- Job: the rear hinge of a warming shelf that hangs inside a grill's lid.
- Datum: the middle of the lid, on the hinge axis.
- Shelf: one wire eye each side, 5.5 mm bore, lying from 303.5 to 308.5 mm out.
- Lid: a 5.5 mm hole in each side wall. At the axis the wall's inner face is 317 mm out and its outer face 323 mm. The walls lean in by 20.5° towards the top.
- The hinge goes in from one side, with shelf and lid already in place, and must not wander sideways. The shelf must stay central.
- Load: up to 35 N on one eye, when food stands on a front corner of the shelf.
- Heat up to 250 °C, smoke, grease and rain.
- 10,000 a year.

Two stub pins would each need their own fixing in the lid. One rod through both walls supports itself, so I use 5 mm stainless 304 rod, with 0.5 mm of play in every hole.

The load is small. An eye sits 11 mm from the wall, so 35 N x 11 mm / 12.3 mm³ = 31 MPa in the plain rod. The cross hole beside the eye is the weakest place. It is 7.6 mm from the wall and leaves about 6 mm³ when it lies in line with the load, so 35 N x 7.6 mm / 6 mm³ = 44 MPa. Annealed 304 yields at about 120 MPa at 250 °C, so the rod holds.

The rod is 662 mm long and ends 8 mm outside each wall. Four 1.5 mm cross holes take bought spring clips, which go on after the rod has been pushed through. Those at 309.4 mm sit just outside the eyes and keep the shelf central. Those at 315.9 mm sit just inside the walls and stop the rod sliding out. Because the walls lean in, these two go on with the bow below the rod; above it, the bow would foul the wall. A shoulder would not pass the holes.

It is cut from straight stock and drilled.

The model, in FreeCAD:

```python
"""Pivot rod."""

from math import radians, tan

import FreeCAD as App
import Part
from FreeCAD import Vector


def slope(angle):
    return tan(radians(angle))


SIDES = (-1, 1)
LID_WALL = 5.5
SIDE_RIM_Z = 339
PIVOT_CLIP_HOLE = 1.5
LID_SIDE = 339.5
SIDE_SLOPE = 20.5
RACK_PIVOT = Vector(164, 389, 0)
WIRE_D = 5
PIVOT_HALF = 331
EYE_X = 306


def lid_x(z):
    return LID_SIDE - (z - SIDE_RIM_Z - LID_WALL) * slope(SIDE_SLOPE)


CLIPS = [s * x for s in SIDES for x in (EYE_X + WIRE_D / 2 + 0.9, lid_x(RACK_PIVOT.y) - LID_WALL - 1.5)]  # beside the rack's eyes and the lid's walls

clip_holes = [
    Part.makeCylinder(PIVOT_CLIP_HOLE / 2, 2 * WIRE_D, Vector(-WIRE_D, 0, z), Vector(1, 0, 0))
    for z in CLIPS
]

rod = Part.makeCylinder(WIRE_D / 2, 2 * PIVOT_HALF, Vector(0, 0, -PIVOT_HALF))
result = rod.cut(clip_holes)

Part.show(result)
```
